- One piece that closes the bottom of a pump's oil tank and steadies it on the press frame.
- Datum: the tank's axis and the inside of its floor.
- Tank: steel tube 88.9 x 4 mm standing on the floor, joined oil-tight. Tube and oil weigh 2.7 kg.
- Tie rod: 12 mm, on the axis, ending at the floor with an M8 thread. An M8 bolt with a copper washer comes from below; washer and head take 7 mm.
- Frame: the upright face of a level flat bar, 65 mm to the left, with two M8 threads 50 mm apart, 36 mm below the floor. It lies 10 mm back between two posts that are 116 mm apart.
- The pump's own bolts, higher up, take the handle's moment.
- Damp workshop air outside, mineral oil inside.
- 1,500 a year.

Floor and mounting can be one strip with a single bend, so it is laser-cut from S235 sheet and folded down at the frame side. Mild steel welds tight to the tube.

Weight does not set the thickness. Even with the whole 27 N hanging 65 mm out, the stress is 27 × 65 / 256 = 7 MPa. The sheet is 4 mm because the tube wall is 4 mm, and both edges then heat evenly in the weld.

The plate is 96 mm wide with a round end. That leaves a 3.5 mm ledge round the tube for the seam, and 10 mm to each post.

The folded leg is 54 mm deep and lies flat on the bar. A socket on its bolts, 36 mm down, passes under the head of the tank bolt. Their 9 mm holes give the M8 bolts 1 mm of play, because the pump is also bolted higher up. The hole on the axis is closer, 8.5 mm, under the copper washer.

The part in FreeCAD (millimetres):

```python
"""Tank bracket."""

import math

import FreeCAD as App
import Part
from FreeCAD import Vector

M8_CLOSE = 8.5
M8_CLEAR = 9
CLEAR_W = 540
POST_W = 80
FRAME_W = CLEAR_W + 2 * POST_W
STRIP_T = 5
BRACE_INSET = 10
BOLT_SPAN = 50
BLOCK_W = 100
PUMP_X = FRAME_W / 2 + STRIP_T + BLOCK_W / 2
BRACKET_W, BRACKET_T, BRACKET_DROP, BRACKET_BOLT_Z = 96, 4, 54, -36
BRACKET_X = FRAME_W / 2 - BRACE_INSET - PUMP_X
RIGHT = Vector(1, 0, 0)
UP = Vector(0, 0, 1)


def bent(x, drop, thickness, radius, width):
    """Angle strip from x = 0 out to x, then down by drop; radius is inside the bend."""
    outer = radius + thickness
    y = -width / 2
    cx, cz = x + outer, -outer

    def bend(r):
        k = r * math.sqrt(0.5)
        return Vector(cx - r, y, cz), Vector(cx - k, y, cz + k), Vector(cx, y, cz + r)

    o1, o2, o3 = bend(outer)
    i1, i2, i3 = bend(radius)
    profile = Part.Wire([
        Part.Arc(o1, o2, o3).toShape(),
        Part.makeLine(o3, Vector(0, y, 0)),
        Part.makeLine(Vector(0, y, 0), Vector(0, y, -thickness)),
        Part.makeLine(Vector(0, y, -thickness), i3),
        Part.Arc(i3, i2, i1).toShape(),
        Part.makeLine(i1, Vector(x + thickness, y, -drop)),
        Part.makeLine(Vector(x + thickness, y, -drop), Vector(x, y, -drop)),
        Part.makeLine(Vector(x, y, -drop), o1),
    ])
    return Part.Face(profile).extrude(Vector(0, width, 0))


strip = bent(BRACKET_X, BRACKET_DROP, BRACKET_T, BRACKET_T, BRACKET_W)
round_end = Part.makeCylinder(BRACKET_W / 2, BRACKET_T, Vector(0, 0, -BRACKET_T), UP, 180)
round_end = round_end.rotated(Vector(0, 0, 0), UP, -90)
bracket = strip.fuse(round_end).removeSplitter()

holes = [Part.makeCylinder(M8_CLOSE / 2, BRACKET_T, Vector(0, 0, -BRACKET_T), UP)]
for y in (-BOLT_SPAN / 2, BOLT_SPAN / 2):
    holes.append(Part.makeCylinder(M8_CLEAR / 2, BRACKET_T, Vector(BRACKET_X, y, BRACKET_BOLT_Z), RIGHT))

result = bracket.cut(holes)
Part.show(result)
```
